The barrel of an air cylinder holds the pressure and gives the piston seals a surface to run on. It is clamped end to end between two covers.

Requirements, measured from one end face along the axis:
- The covers' seats lie at 0 and 88.9 mm. Their spigots are 152.25 mm across and reach 5.5 mm inside.
- Each spigot carries an O-ring centred 2.85 mm from the seat and standing out to 153.2 mm before it is squeezed.
- The piston cups seal on a 152.4 mm bore. Their free lips measure 153.1 mm and enter from an end.
- Four 12.7 mm rods run alongside, on a 124.0 mm square about the axis.
- Clamping force 85 kN, up to 137 kN at 60 °C; pressure 17.2 bar.
- The seals travel 51.3 mm at up to 500 mm/s, in unlubricated air.
- Make 300 a year, and keep the weight down.

Pressure, clamping and seal wear all act on one thin ring. Drawn 6063-T6 tube is close to size and light. It is turned to length and diameter, honed for the lips, then hard anodised because the air brings no oil.

The outside is 158.75 mm, which leaves a 3.2 mm wall and 1.9 mm of clearance to each rod. At 17.2 bar the hoop stress is 1.72 x 152.4 / 6.35 = 41 MPa.

Each end has an internal lead-in, 1.5 mm long, that opens to 153.6 mm. Both the O-rings and the piston lips are smaller than that, so no sharp edge cuts them. The lead-in ends before the O-ring's seat, so the ring seals on the full bore.

With the lead-in and a 0.4 mm outside chamfer, the end face keeps 1,064 mm². The clamping force puts 80 MPa on it, and up to 129 MPa when warm, which 6063-T6 carries.

CAD program (CadQuery, mm):

```python
"""Tube."""

import cadquery as cq

INCH = 25.4
BORE = 6 * INCH
STROKE = 2 * INCH
EDGE = 0.4
SEAL_LEAD, SEAL_RISE = 1.5, 0.6  # length and height of a lead-in that a seal passes
TUBE_D, TUBE_L = 6.25 * INCH, 1.5 * INCH + STROKE

result = (
    cq.Workplane("XZ")
    .polyline(
        [
            (BORE / 2 + SEAL_RISE, 0),
            (TUBE_D / 2 - EDGE, 0),
            (TUBE_D / 2, EDGE),
            (TUBE_D / 2, TUBE_L - EDGE),
            (TUBE_D / 2 - EDGE, TUBE_L),
            (BORE / 2 + SEAL_RISE, TUBE_L),
            (BORE / 2, TUBE_L - SEAL_LEAD),
            (BORE / 2, SEAL_LEAD),
        ]
    )
    .close()
    .revolve(360, (0, 0, 0), (0, 1, 0))
)
```
